We need the long lower side member of a hand-pushed demonstration car, 20 a year. Measure from its rear end.

- Pivot connectors close both ends. Their axes are 590 mm apart, and each needs the member to stop 15 mm short. Their tangs enter 6 mm undercut slots in the two side faces, 14 mm deep.
- Cross members, 20 mm square, meet the inner face at 57, 125, 180, 335, 402 and 503 mm.
- Axle blocks sit on the outer face at 70 and 480 mm. Each has two M5 screws, 32 mm apart, pulling 470 N each.
- Posts 20 mm square stand on top at 10, 378 and 495 mm and a strut at 133 mm; the end posts have M5 threads 16 mm deep below.

The worst load is 154 N down, midway between the axles. Nothing may hang below the member. It is used indoors.

So many things meet this member on three faces that a slot along each face is simpler than rows of holes. I take 20 x 20 mm T-slot profile in 6063-T6, sawn square at 590 − 30 = 560 mm and anodised.

Over the 410 mm between axles the load gives 154 x 410 / 4 = 15.8 N m. With a section modulus of about 720 mm³ that is 22 MPa, and the sag is under 0.5 mm.

Only the two end posts need machining. At 10 and 495 mm a 5.5 mm hole runs up through the bar. A 9 mm counterbore opens the lower slot to its floor, 6.1 mm deep, so an M5 cap head with its 5 mm height disappears. That leaves 13.9 mm of bar under the head, and an M5 x 25 screw reaches 11.1 mm into the post. Both bores lie outside the axles, away from the greatest bending.

The part in CadQuery (millimetres):

```python
"""Sill. It lies along z, with its rear end at z = 0; +x is up, so the screw heads enter from -x."""

import cadquery as cq

BAR = 20
BAR_CORNER = 1.5
SLOT = 6
LIP = 1.6
CHAMBER = 11  # width under the lips
CHAMBER_WALL = 3.4  # depth at which the webs begin
SLOT_DEPTH = 6.1
CORE = 4.2
HALF = BAR / 2
SILL = 560
SLOT_BORE = 9  # opens a slot down to its floor for the head of an M5 cap screw
CLEAR = {2.2: 2.4, 2.5: 2.7, 3: 3.4, 4: 4.5, 5: 5.5}
REACH = 15  # from a pivot's axis to the end of its bar
NOSE_RING_X = 300
RING_X = {1: NOSE_RING_X, -1: NOSE_RING_X - SILL - 2 * REACH}  # the sills' pivots: 1 at the nose, -1 at the tail
POST_X = {1: 220, -1: -265}


def slot_outline():
    """One T-slot, open toward +x."""
    floor = CHAMBER / 2 - (SLOT_DEPTH - CHAMBER_WALL)
    side = [(HALF, SLOT / 2), (HALF - LIP, SLOT / 2), (HALF - LIP, CHAMBER / 2), (HALF - CHAMBER_WALL, CHAMBER / 2), (HALF - SLOT_DEPTH, floor)]
    return [(x, -y) for x, y in side] + side[::-1]


def t_slot_bar(length):
    """A bar along z from 0 to length."""
    bar = (
        cq.Workplane("XY")
        .rect(BAR, BAR)
        .extrude(length)
        .edges("|Z")
        .fillet(BAR_CORNER)
        .cut(cq.Workplane("XY").circle(CORE / 2).extrude(length))
    )
    slot = cq.Workplane("XY").polyline(slot_outline()).close().extrude(length)
    for angle in (0, 90, 180, 270):
        bar = bar.cut(slot.rotate((0, 0, 0), (0, 0, 1), angle))
    return bar


SILL_HOLES = [x - RING_X[-1] - REACH for x in POST_X.values()]
length = SILL
places = SILL_HOLES
hole = CLEAR[5]

underside = cq.Plane(origin=(-HALF, 0, 0), xDir=(0, 0, 1), normal=(-1, 0, 0))

result = (
    t_slot_bar(length)
    .copyWorkplane(cq.Workplane(underside))
    .pushPoints([(z, 0) for z in places])
    .cboreHole(hole, SLOT_BORE, SLOT_DEPTH)
)
```
